In a small outrunner motor, this ring carries fourteen magnets round the stator and closes their magnetic circuit. The datum is the underside of the flange on an aluminium bell top, against which the ring seats. A spigot of 26.64 mm diameter reaches 3.5 below the flange, the last 1 mm only as fourteen teeth between the magnets, and is pressed into the ring. The magnets are 7 long and 0.38 g each, from 2.5 to 9.5 below the flange, and are bonded inside; their outer faces lie on a 26.54 mm circle. Motor leads cross beneath, so nothing may reach lower than 13 mm. Unloaded, the rotor can reach 44,000 rpm in open air. A year's motors take 800 rings, which should add as little inertia as the field allows.

The ring must be magnetic, round and thin, so it is turned from free-cutting steel tube, inside and outside in one chucking. Nickel plating keeps off rust.

The plain bore is 26.6 mm. That gives 0.04 of grip on the spigot and a 0.03 glue gap behind the magnets. Outside it measures 28.4, a wall of 0.9, which I expect to run near 1.8 T; that is to be tested. The ring is 11 mm long against the magnets' 7, so the field can spread along it, and it ends 2 mm above the leads' limit.

At 44,000 rpm the steel's own spin gives about 32 MPa. The magnets add 225 N of hoop force, or 36 MPa over their 7 mm of wall. The sum, 68 MPa before the stress of the press fit, is low for this steel. The outer edges are chamfered, and the ring weighs about 6.7 g.

CAD program (build123d, mm):

```python
"""Flux ring; its top seats against the bell top's flange at z = 16, and z = 0 lies 16 below that flange."""

from build123d import *

BELL_D, RING_BORE, RING_Z, RING_TOP, RING_CHAMFER = 28.4, 26.6, 5, 16, 0.35


def section(points):
    """Half a section (r, z), to be revolved about z."""
    return Face(Wire.make_polygon([(r, 0, z) for r, z in points]))


def ring_section():
    out, bore = BELL_D / 2, RING_BORE / 2
    return [(bore, RING_Z), (out - 0.2, RING_Z), (out, RING_Z + 0.2), (out, RING_TOP - 2 * RING_CHAMFER), (out - RING_CHAMFER, RING_TOP), (bore, RING_TOP)]


with BuildPart() as part:
    revolve(section(ring_section()), Axis.Z)

result = part.part
```
